A drone's propeller has to stand off its motor, so that the blades can flex and air can reach the openings in the motor's top. We want at least 10 mm between the two.

All sizes are from the shaft axis. The motor offers a flat seat 28 mm in diameter, a 6 mm shaft that reaches up into the propeller's hub, and three M3 threads, 6 mm deep, on an 18 mm circle. The hub is 4.4 mm thick, with six holes on the same circle. On it lies a 1.5 mm clamp plate. The screws are M3 × 25 and go through everything.

Expect 6,000 rpm, 1.45 N m and about 42 N of thrust, with half of the motors hanging upside down. 1,200 pieces a year.

The screws settle the height. Of their 25 mm, plate and hub take 5.9, and I want 5 mm in the motor's thread without touching its bottom at 6. That leaves 14 mm, which also meets the 10 mm stand-off.

It is a plain disc turned from 6061, since any imbalance would shake the arm at 6,000 rpm and a turned part is true to its bore. The diameter is 26 mm, so it stays inside the flat seat and covers none of the air openings. The 6.1 mm bore centres it on the shaft. The torque makes 1.45 / 0.009 = 161 N at the screw circle, which the clamped faces carry by friction.

I drill six 3.4 mm holes like the hub's, though three screws are used. It then fits in any of six positions and stays balanced. The rims have 0.5 mm chamfers.

The part in build123d (millimetres):

```python
"""Propeller spacer."""

from build123d import *

SHAFT_D = 6
PROP_PCD = 18
PILOT_BORE = SHAFT_D + 0.1
SPACER_D, SPACER_H = 26, 14
CLEAR = {1.6: 1.8, 3: 3.4, 4: 4.5, 5: 5.5}  # clearance holes
LEAD_IN = 0.5
UP = (Align.CENTER, Align.CENTER, Align.MIN)

with BuildPart() as spacer:
    Cylinder(SPACER_D / 2, SPACER_H, align=UP)
    chamfer(spacer.edges().filter_by(GeomType.CIRCLE), LEAD_IN)
    Hole(PILOT_BORE / 2)
    with PolarLocations(PROP_PCD / 2, 6):
        Hole(CLEAR[3] / 2)

result = spacer.part
```
